Design the piece that joins a robot's wheel to its axle; 800 a year, outdoors. Measured outward from the axle's 28.8 mm shoulder, the axle offers a 19.98 mm seat with a 6 mm key standing 2.5 mm proud over a 12 mm straight length, and an M16 nut tightened to 90 N m on a 30 mm washer at 25 mm; the wheel's 6 mm disc, with a 40 mm bore, lies at 17 mm and takes five M8 screws on a 90 mm circle, while its cover takes five M3 on a 66 mm circle, halfway between them. The drive gives 45 N m in both directions, a skidding tyre bends the joint with 65 N m, and a fixed 64 mm bearing housing ends 2 mm inboard of the shoulder.

Torque that reverses would make a key knock, so the clamped face should carry it. The nut gives 90 / (0.2 × 0.016) = 28 kN. At 0.15 friction and 12.45 mm mean radius, the shoulder holds 52 N m, above the drive's 45. The face stays shut up to about 28 kN × 5.5 mm = 154 N m of bending.

That face bears about 97 MPa. If the key ever takes the peak alone, its side sees 4.5 kN / (12 × 2.5) = 150 MPa. I choose 7075-T6 for both, turned from bar with a broached keyway.

The 20 mm bore slides over the seat, so nothing is pressed through the bearings. A 108 mm flange, 12 mm thick, gives the M8 threads one and a half diameters and leaves 5 mm outside them. A 39.9 mm spigot centres the wheel. Behind, the flange starts at 5 mm, which leaves 7 mm to the housing.

The part in CadQuery (millimetres):

```python
"""Hub. Z points outward along the axle, whose shoulder lies at z = 56."""

import cadquery as cq

SPOKES = 5
LUG_R, FACE_SCREW_R = 45, 33
HUB_SEAT, HUB_FACE, HUB_END = 56, 73, 81
LEAD_IN = 0.5


def turned(profile):
    """Revolves corners (diameter, z) about Z."""
    points = [(d / 2, z) for d, z in profile]
    return cq.Workplane("XZ").polyline(points).close().revolve(360, (0, 0, 0), (0, 1, 0))


def keyway(width, reach, z):
    """A DIN 6885 keyway on the +X side of a bore along Z."""
    return cq.Workplane("XY", origin=(0, 0, z[0])).box(
        reach, width, z[1] - z[0], centered=(False, True, False)
    )


back, c = HUB_FACE - 12, LEAD_IN
hub = turned([
    (20 + 2 * c, HUB_SEAT), (38, HUB_SEAT), (40, HUB_SEAT + 1), (40, back),
    (106, back), (108, back + 1), (108, HUB_FACE), (39.9, HUB_FACE),
    (39.9, HUB_END - 1), (38, HUB_END), (20 + 2 * c, HUB_END),
    (20, HUB_END - c), (20, HUB_SEAT + c),
])
hub = hub.cut(keyway(6, 12.8, (HUB_SEAT, HUB_END)))
hub = (
    hub.copyWorkplane(cq.Workplane("XY", origin=(0, 0, HUB_FACE)))
    .polarArray(LUG_R, 0, 360, SPOKES)
    .hole(8, 12)
    .copyWorkplane(cq.Workplane("XY", origin=(0, 0, HUB_FACE)))
    .polarArray(FACE_SCREW_R, 180 / SPOKES, 360, SPOKES)
    .hole(3, 12)
)

result = hub
```
